- Upper shell of a bench syringe pump; it carries drive, panel and sockets. 3,000 yearly, 0.6 kg at most.
- Datum: footprint's centre, on the bench, in mm. The base stands inside: sides x ±109, lips y ±71.5, 20 high in front, 13.5 behind. Its sides are screwed to six lugs, 10 wide, spot-welded inside the cover from x ±92.2 to ±107.6: on the deck at y 31, the back at z 48, the panel 39 up.
- Deck, z 82 (x/y): 4.2 screws 68/30, 97/58, 97/-5, -102.5/-5, -102.5/45.2; 13.6 tube 80.5/-3.5; belt access 21x25, 76/51. Hands load it with 30 N.
- Panel, 50° up from y -73, z 23 (x/distance up): keys 8x14, -65.2/22.3, three more every 12; keys 14x8, -11/26.5, four more every 19; display 46x15, -47.5/45; 3.4 lamps -18 and 1 at 38, 45, 52, also 23/38, 49.7/38; 4.2 standoffs ±55/8, 0/8, ±74/60, 0/60.
- Back, y 73 (x/z): switch 12.9x19.2, -84/58; 8 mm jack -96/24; serial sockets 13.2x14.7, -33/23.4, -17/23.4; logic socket 19.5x11.4, -57/22.8, screws ±12.5; M3 -80/25.3, -4/25.3.
- 9 W inside; spills, ethanol wiping.

The shell has to carry a drive, take openings on three faces and shed spills, within 0.6 kg. I cut it by laser from 1.2 mm DC01 and bend it three times, so lip, panel, deck and back are one sheet with no seam on top. Powder coating protects the steel from water and ethanol. The six lugs for the base are spot-welded on before it, on bare steel.

The blank weighs about 250 x 222 x 1.2 x 7.85e-6 = 0.52 kg before the openings are cut. In 2 mm sheet it would be 0.87 kg, too heavy even with them.

At 222 mm long, the cover overhangs the base's sides by 2 mm. Its lower edges, at z 12, lap the base's lips by 8 mm in front and 1.5 mm behind.

The keys get 0.3 mm of play all round. The deck's screw holes are 4.5 mm for 4.2 mm screws, and the spring tube has 0.5 mm round it. Seven slots of 13 x 2.5 mm high in the back let warm air out.

CAD program (FreeCAD, mm):

```python
"""Cover."""

import math

import FreeCAD as App
import Part
from FreeCAD import Vector

LENGTH, DEPTH, DECK_Z, SHEET, BEND_R = 222, 146, 82, 1.2, 1.2
HEM_Z, LIP_Z, SLOPE = 12, 23, 50
DECK_Y = -DEPTH / 2 + (DECK_Z - LIP_Z) / math.tan(math.radians(SLOPE))
LUG_HOLE = 8.8
M3_CLEAR, M4_CLEAR, CLINCH_D = 3.4, 4.5, 4.2
VENTS, VENT_PITCH, VENT, VENT_AT = 7, 6.5, (13, 2.5), (33, 65)
ROCKER_AT = (-84, 58)
ROCKER_HOLE = (12.9, 19.2)
JACK_AT = (-96, 24)
PORT_X = -42
PORT_Z = 16.5
PORT_LUGS = 76
SERIAL_X = (9, 25)
SERIAL_HOLE = (13.2, 14.7)
SERIAL_Z = 6.85
LOGIC_X = -15
LOGIC_Z = 6.25
LOGIC_HOLE = (19.5, 11.4)
LOGIC_SCREWS = 25
PORT_HOLES = [(side * PORT_LUGS / 2, -LUG_HOLE) for side in (-1, 1)]
WINDOW = (46, 15)
WINDOW_AT = (-47.5, 45)
KEY = (14, 8)
KEY_R = 1.2
KEY_PLAY = 0.3
DIGIT_KEYS = [(-65.2 + 12 * i, 22.3) for i in range(4)]
MODE_KEYS = [(-11 + 19 * i, 26.5) for i in range(5)]
LAMP_HOLE, LAMPS = 3.4, [(x, 38 + 7 * i) for x in (-18, 1) for i in range(3)] + [(23, 38), (49.7, 38)]
STANDOFFS = [(x, 8) for x in (-55, 0, 55)] + [(x, 60) for x in (-74, 0, 74)]
AXIS_Y = 21
END_X = -107
END_T = 9
END_SCREWS = (-26, 24.2)
HOLDER_X = 55
HOLDER_SCREWS = [(13, 9), (42, 37), (42, -26)]
STEM_AT = (25.5, -24.5)
TUBE_D = 13.6
BELT_WINDOW, BELT_WINDOW_AT = (21, 25), (76, 51)  # the drive's belt runs through it, and its pulley's set screw is reached from below
PANEL = App.Placement(Vector(0, -DEPTH / 2, LIP_Z), App.Rotation(Vector(1, 0, 0), SLOPE))
DECK = App.Placement(Vector(0, 0, DECK_Z), App.Rotation())
BACK = App.Placement(Vector(0, DEPTH / 2, 0), App.Rotation(Vector(1, 0, 0), 90))
PUNCH = 2 * SHEET  # reach of the cutting tools to each side of the skin


def wedge(inset, bottom, radius):
    """The case's body, so far inside its skin."""
    front, top = -DEPTH / 2 + inset, DECK_Z - inset
    points = [(front, bottom), (-front, bottom), (-front, top),
              (DECK_Y + inset * math.tan(math.radians(SLOPE / 2)), top),
              (front, LIP_Z - inset * math.tan(math.radians(45 - SLOPE / 2)))]
    section = Part.makePolygon([Vector(-LENGTH / 2, y, z) for y, z in points + points[:1]])
    body = Part.Face(section).extrude(Vector(LENGTH, 0, 0))
    bends = [e for e in body.Edges if e.BoundBox.XLength > LENGTH / 2 and e.CenterOfMass.z > bottom + 1]
    return body.makeFillet(radius, bends)


def round_hole(diameter, at):
    return Part.makeCylinder(diameter / 2, 2 * PUNCH, Vector(at[0], at[1], -PUNCH))


def rectangle(width, height, at):
    return Part.makeBox(width, height, 2 * PUNCH, Vector(at[0] - width / 2, at[1] - height / 2, -PUNCH))


def rounded_rectangle(width, height, radius, at):
    box = rectangle(width, height, at)
    return box.makeFillet(radius, [e for e in box.Edges if e.BoundBox.ZLength > PUNCH])


def vents(centre):
    length, width = VENT
    r, h = width / 2, (length - width) / 2
    slots = []
    for i in range(VENTS):
        x, y = centre[0] + (i - (VENTS - 1) / 2) * VENT_PITCH, centre[1]
        a, b = Vector(x + r, y - h, -PUNCH), Vector(x + r, y + h, -PUNCH)
        c, d = Vector(x - r, y + h, -PUNCH), Vector(x - r, y - h, -PUNCH)
        outline = Part.Wire([
            Part.LineSegment(a, b).toShape(),
            Part.Arc(b, Vector(x, y + h + r, -PUNCH), c).toShape(),
            Part.LineSegment(c, d).toShape(),
            Part.Arc(d, Vector(x, y - h - r, -PUNCH), a).toShape(),
        ])
        slots.append(Part.Face(outline).extrude(Vector(0, 0, 2 * PUNCH)))
    return slots


def key_openings():
    length, width, radius = KEY[0] + 2 * KEY_PLAY, KEY[1] + 2 * KEY_PLAY, KEY_R + KEY_PLAY
    return ([rounded_rectangle(width, length, radius, at) for at in DIGIT_KEYS]
            + [rounded_rectangle(length, width, radius, at) for at in MODE_KEYS])


def panel_openings():
    """The panel's openings for window, keys and lamps."""
    return (key_openings()
            + [rounded_rectangle(*WINDOW, 1, WINDOW_AT)]
            + [round_hole(LAMP_HOLE, at) for at in LAMPS])


def placed(tools, plane):
    return [tool.transformed(plane.toMatrix()) for tool in tools]


DECK_SCREWS = [(HOLDER_X + x, AXIS_Y + y) for x, y in HOLDER_SCREWS] + [(END_X + END_T / 2, AXIS_Y + y) for y in END_SCREWS]
PORT_SCREWS = [(PORT_X + x, PORT_Z + LUG_HOLE) for x, y in PORT_HOLES]

cover = wedge(0, HEM_Z, BEND_R + SHEET).cut(wedge(SHEET, 0, BEND_R))

panel_tools = panel_openings() + [round_hole(CLINCH_D, at) for at in STANDOFFS]
cover = cover.cut(placed(panel_tools, PANEL))

deck_tools = [round_hole(M4_CLEAR, at) for at in DECK_SCREWS]
deck_tools.append(round_hole(TUBE_D + 1, (HOLDER_X + STEM_AT[0], AXIS_Y + STEM_AT[1])))
deck_tools.append(rounded_rectangle(*BELT_WINDOW, 2, BELT_WINDOW_AT))
cover = cover.cut(placed(deck_tools, DECK))

back_tools = vents(VENT_AT)
back_tools.append(rectangle(*ROCKER_HOLE, ROCKER_AT))
back_tools.append(round_hole(2 * 4.1, JACK_AT))  # DC jack 5.5 x 2.1
back_tools += [round_hole(M3_CLEAR, at) for at in PORT_SCREWS]
back_tools += [rectangle(*SERIAL_HOLE, (PORT_X + x, PORT_Z + SERIAL_Z)) for x in SERIAL_X]  # RJ14
back_tools.append(rounded_rectangle(*LOGIC_HOLE, 2, (PORT_X + LOGIC_X, PORT_Z + LOGIC_Z)))  # DE-9
back_tools += [round_hole(2 * 1.55, (PORT_X + LOGIC_X + side * LOGIC_SCREWS / 2, PORT_Z + LOGIC_Z)) for side in (-1, 1)]
cover = cover.cut(placed(back_tools, BACK))

result = cover
Part.show(result)
```
